A self-driving cart has a motor inside each drive wheel. This part is the fixed axle that the wheel turns on, and it houses the motor. Needed: 40 a year.

Positions run along the axle from the tyre's middle, positive outward:
- Two wheel bearings, 60 × 78 × 10, at -25 to -15 and -8 to 2 mm, with a loose ring between their inner rings.
- A shaft seal's lip runs on 70 mm diameter, between -31 and -26.
- Motor stator, 50 mm across, at -34 to -12, glued in.
- Outer motor bearing, 8 × 22 × 7, at -9 to -2.
- Reducer against the outer end, at 2: a 30 mm pilot 1.3 mm long, and six M3 screws on a 52 mm circle. Its 65 mm flange also clamps the bearings.
- Carrier at the inner end: it locates on 70 mm diameter, up to -37, with four M4 screws on a 60 mm circle.

Loads: 750 N radial with shock, 28 N m peak torque. The motor's heat must get out to the carrier.

The part is a stepped sleeve, so it is turned. Aluminium 7075-T6 leads the stator's heat along to the carrier.

The outside has two main diameters. The 70 mm end serves as both the seal's track and the carrier's register. Bare aluminium is too soft for the seal: with grit under it, the lip would wear a groove and leak. So this diameter is turned to 69.97 mm, hard-anodised 0.03 mm thick, which brings it back to 70, and polished. The model shows the finished 70 mm. All other surfaces are masked, because the layer would tighten the bearings' seats and the threads. The 60 mm end takes both bearings, which slide on from outside against a 65 mm shoulder, 1 mm long. Their seat ends at 1.6 and is 26.6 mm long, 0.4 mm less than the two bearings and the ring together. Each bearing may be up to 0.15 mm narrow, so a seat of the full 27 mm could leave them up to 0.3 mm loose. With the shorter one, the reducer's flange always meets the outer bearing's ring first, with at least 0.1 mm to spare before the spindle's end. The floor of the pilot's recess lies at 0.1, so that the pilot enters at least 0.9 mm and never touches bottom. The reducer's torque passes through the clamped rings by friction: 28 N m at a radius of 31 mm is 900 N, which at a friction of 0.15 takes 1 kN from each of the six M3 screws, and they can give it.

Inside, a 50.04 mm bore leaves room for glue round the stator. A 5 mm wall remains under the inner wheel bearing. The load bends it little: at the shoulder, 750 N × 25 mm over 10,950 mm³ is 1.7 MPa.

The outer end is a solid wall 10.6 mm thick. It holds the motor bearing's 22 mm seat, an 18 mm way for the shaft and the reducer's pilot. Its six M3 threads are 7.5 mm deep, and their drilled holes stop short of the motor's room. The four M4 threads sit in the middle of the 10 mm wall at the other end.

The motor's bores and the seal's track are cut in one chucking, so that they run true to each other.

The model, in FreeCAD:

```python
"""Spindle. The motor's housing; the wheel runs on its outside."""

import math
import FreeCAD as App
import Part
from FreeCAD import Vector

PITCH = {3: 0.5, 4: 0.7, 5: 0.8, 6: 1, 8: 1.25}
BIG_BORE = 60
BIG_AT = (-25, -8)
SEAL_BORE = 70  # finished size: turned to 69.97, hard-anodised and polished
SMALL_D = 22
SMALL_W = 7
SMALL_AT = (-44, -9)
SPINDLE_Z, SPINDLE_PCD, SHAFT_WAY, SHOULDER_D = (-37, 1.6), 60, 18, 65  # it ends 0.4 short of the outer bearing, so that the reducer clamps the rings
SPINDLE_TAP = 7.5
STATOR_D = 50
STATOR_Z = (-34, -12)
GEAR_PILOT = 30
GEAR_PCD = 52


def polar(r, angle):
    return r * math.cos(math.radians(angle)), r * math.sin(math.radians(angle))


def bolt_circle(pcd, count, start=0):
    return [polar(pcd / 2, start + 360 * k / count) for k in range(count)]


SPINDLE_HOLES = bolt_circle(SPINDLE_PCD, 4, 45)
GEAR_HOLES = bolt_circle(GEAR_PCD, 6)


def hole(d, span, at):
    return [Part.makeCylinder(d / 2, abs(span[1] - span[0]), Vector(x, y, min(span))) for x, y in at]


def tapped(d, face, depth, at):
    """A blind thread from that face, drilled two pitches further."""
    thread = hole(d, (face, face + depth), at)
    drill = hole(round(d - PITCH[d] + 0.01, 1), (face, face + depth + math.copysign(2 * PITCH[d], depth)), at)
    return thread + drill


def section(*corners):
    """The half section of a round piece through (diameter, z) or (diameter, z, chamfer)."""
    points, rim = [Vector(c[0] / 2, 0, c[1]) for c in corners], []
    for k, (corner, p) in enumerate(zip(corners, points)):
        if len(corner) > 2:
            for q in (points[k - 1], points[(k + 1) % len(points)]):
                rim.append(p + (q - p).normalize() * corner[2])
        else:
            rim.append(p)
    return Part.Face(Part.makePolygon(rim + [rim[0]]))


a, b = SPINDLE_Z
shoulder, seat = BIG_AT[0], SMALL_AT[1]
profile = section((STATOR_D + 0.04, a, 0.5), (SEAL_BORE, a, 0.5), (SEAL_BORE, shoulder - 1, 0.5), (SHOULDER_D, shoulder - 1), (SHOULDER_D, shoulder), (BIG_BORE, shoulder), (BIG_BORE, b, 0.5),
                  (GEAR_PILOT, b, 0.3), (GEAR_PILOT, b - 1.5), (SHAFT_WAY, b - 1.5), (SHAFT_WAY, seat + SMALL_W), (SMALL_D, seat + SMALL_W), (SMALL_D, seat, 0.3),
                  (44, seat), (44, STATOR_Z[1]), (STATOR_D + 0.04, STATOR_Z[1]))
spindle = profile.revolve(Vector(0, 0, 0), Vector(0, 0, 1), 360)
spindle = spindle.cut(tapped(4, a, SPINDLE_TAP, SPINDLE_HOLES))
spindle = spindle.cut(tapped(3, b, -SPINDLE_TAP, GEAR_HOLES))

result = spindle
Part.show(result)
```
